Design the lid that closes a servo from below, supports its circuit board and lets the lead out. Measured up from the lid's outer face, the aluminium case begins at 3.8 mm; it is 40.2 x 20.2 mm outside, 17.6 mm wide inside, and has a recess of 38 x 18 mm, 1.2 mm deep, in its end. The motor, 17 mm across and centred 9.65 mm from the middle, away from the shaft end, hangs down to 3.1 mm, and its solder tabs to 1.6 mm. The board, 17.0 mm wide, lies at 8.6 mm over the shaft half. Four 2 mm screws at (±17.9, ±7.9) from the middle clamp the whole case; their heads are 3.0 mm across and 0.6 mm high, bear at 0.7 mm, and must not stand out. A rubber neck, 6.8 mm wide and 3.7 mm high, leaves at the shaft end, centred at 3.5 mm, and has to be squeezed to 3.4 mm. The case's own notch for it ends at 5.2 mm; the neck's flange inside the wall is 8.0 mm wide and 4.6 mm high. Use is dry, and 50,000 lids are needed a year.

The lid is a shallow tray with thin ribs, needed by the ten thousand, so it is moulded in PA6-GF30, parted at the rim. The core forms everything inside.

The floor is 1.1 mm thick, which leaves 0.5 mm under the motor's tabs. The side walls are 1.5 mm, which leaves 0.1 mm a side beside the motor. The corners stay solid round the 2.2 mm screw holes, because the clamp force passes there, and 0.7 mm recesses sink the heads by 0.1 mm.

Short lips, 1.0 mm thick and 0.9 mm high, enter the case's recess with 0.1 mm a side and 0.3 mm left above them. Two ribs, 7 mm long and 1.15 mm thick, rise to 8.6 mm under the board's long edges. They are one with the walls up to the rim, so only 4.8 mm stands free. The notch for the neck has its floor at 1.8 mm; together with the case it leaves 3.4 mm, which gives the squeeze.

CAD program (build123d, mm):

```python
"""Bottom cover."""

from build123d import *

LENGTH, WIDTH, CORNER_R = 40.2, 20.2, 1.5
LOWER_SEAM = 3.8
DRAFT, SHOW_DRAFT = 0.5, 1.5
REGISTER_FIT = 0.1
SLEEVE_FIT = 0.3
LEAD_IN = 0.3
CASE_SCREW_X, CASE_SCREW_Y, CASE_SCREW_HOLE = 17.9, 7.9, 2.2
CORNERS = [(i * CASE_SCREW_X, j * CASE_SCREW_Y) for i in (-1, 1) for j in (-1, 1)]
ROOM_R = 0.5
SLEEVE_WALL = 1.3
REGISTER_L = 38
REGISTER_W = 18
BORE_W = WIDTH - 2 * SLEEVE_WALL
BOTTOM_EDGE_R, RECESS_R, RECESS_DEPTH = 0.4, 1.7, 0.7
FLOOR, BOTTOM_WALL, BLOCK_R = 1.1, 1.5, 2.7
LIP_H, LIP_T, END_LIP_Y, END_LIP_L, SIDE_LIP_X, SIDE_LIP_L = 0.9, 1.0, 4.75, 1.2, -2, 5
BOARD_Z = 8.6
RIB_X, RIB_L, RIB_T = 10.5, 7, 1.15
LEAD_Z = 3.5
NECK_W = 6.8
NECK_H = 3.4
UP = (Align.CENTER, Align.CENTER, Align.MIN)


def level(z):
    return Plane.XY.offset(z)


def corner_patches(r):
    """The four corners of the case, out from a radius round each case screw."""
    with BuildSketch() as patches:
        for x, y in CORNERS:
            with Locations((x * (1 + r / CASE_SCREW_X), y * (1 + r / CASE_SCREW_Y))):
                RectangleRounded(4 * r, 4 * r, r)
    return patches.sketch


SPIGOT_L, SPIGOT_W = REGISTER_L - 2 * REGISTER_FIT, REGISTER_W - 2 * REGISTER_FIT


def side_ribs(x, length, thickness, across=BORE_W - 2 * SLEEVE_FIT):
    """Two ribs along the long walls of the middle case."""
    with BuildSketch() as ribs:
        with Locations((x, 0)), GridLocations(0, across - thickness, 1, 2):
            Rectangle(length, thickness)
    return ribs.sketch


def bottom_skin():
    with BuildPart() as skin:
        with BuildSketch(level(LOWER_SEAM)):
            RectangleRounded(LENGTH, WIDTH, CORNER_R)
        extrude(amount=-LOWER_SEAM, taper=SHOW_DRAFT)
        fillet(skin.edges().group_by(Axis.Z)[0], BOTTOM_EDGE_R)
        extrude(corner_patches(RECESS_R), amount=RECESS_DEPTH, mode=Mode.SUBTRACT)
    return skin.part


with BuildPart() as tray:
    with BuildSketch(level(LOWER_SEAM)):
        RectangleRounded(LENGTH - 2 * BOTTOM_WALL, WIDTH - 2 * BOTTOM_WALL, ROOM_R)
        add(corner_patches(BLOCK_R), mode=Mode.SUBTRACT)
    extrude(amount=FLOOR - LOWER_SEAM, taper=1)
with BuildPart() as cover:
    add(bottom_skin())
    add(tray.part, mode=Mode.SUBTRACT)
    # Lips that enter the middle case's register, and two ribs under the board, which are one with the walls up to the rim
    with BuildSketch(level(FLOOR)):
        add(side_ribs(SIDE_LIP_X, SIDE_LIP_L, LIP_T, SPIGOT_W))
        with GridLocations(SPIGOT_L - LIP_T, 2 * END_LIP_Y, 2, 2):
            Rectangle(LIP_T, END_LIP_L)
    extrude(amount=LOWER_SEAM + LIP_H - FLOOR, taper=DRAFT)
    chamfer(cover.edges().group_by(Axis.Z)[-1], LEAD_IN)
    extrude(level(FLOOR) * side_ribs(RIB_X, RIB_L, LIP_T, SPIGOT_W), amount=LOWER_SEAM - FLOOR, taper=DRAFT)
    extrude(level(FLOOR) * side_ribs(RIB_X, RIB_L, RIB_T), amount=BOARD_Z - FLOOR, taper=DRAFT)
    chamfer(cover.edges().group_by(Axis.Z)[-1].filter_by(Axis.X).group_by(lambda e: abs(e.center().Y))[-1], LEAD_IN)
    with Locations(*CORNERS):
        Cylinder(CASE_SCREW_HOLE / 2, LOWER_SEAM, align=UP, mode=Mode.SUBTRACT)
    with Locations((LENGTH / 2, 0, LEAD_Z)):
        Box(4 * BOTTOM_WALL, NECK_W, NECK_H, mode=Mode.SUBTRACT)

result = cover.part
```
